Mill scale and grinding dust settle on the greased slideways of a sheet shear. Bronze linings on the moving carrier run there with only 0.02 mm of play, so dirt has to be stopped before it gets under them.

What is needed is a wiper for each end of a lining:
- The slideway is 40 mm wide and lies 6.02 mm from the floor of the lining's seat.
- The seat is 50 mm wide. Beyond the lining it runs on for 7 mm at the top and 10 mm at the bottom.
- The carrier moves 131 mm, at up to 53 mm/s, in both directions.
- It must not scratch the way or strip it dry.
- Shops are unheated; grease and hydraulic oil are present.
- It must be cheap to replace when the linings are changed.
- Eight to a machine, 800 a year.

Felt fits this job: it presses lightly, takes up scale in its fibres and, soaked in oil, leaves a film on the way. It can't score the steel, and oil and cold do it no harm.

Each wiper is a plain block, 40 x 7 x 7 mm, laser-cut from sheet felt and glued into the seat against the lining's end. It needs no die, and a worn one is scraped out and replaced.

It covers the full 40 mm width of the way, so no strip of dirt gets past at the sides. Free, it is 7 mm thick in a space of 6.02 mm. The squeeze of about 1 mm keeps it in touch with the way as it wears, without adding much drag.

Its height of 7 mm just fills the seat above the lining and leaves 3 mm free below, so one size serves both ends.

The part in OpenSCAD (millimetres):

```openscad
// Slide wiper. Oiled felt, drawn free; it keeps scale out of the slide.

$fn = 96;

WAY_W = 40;
// a wiper at each end of a liner
FELT_W = 7;
FELT_T = 7;

translate([-WAY_W / 2, -FELT_W / 2, 0])
    cube([WAY_W, FELT_W, FELT_T]);
```
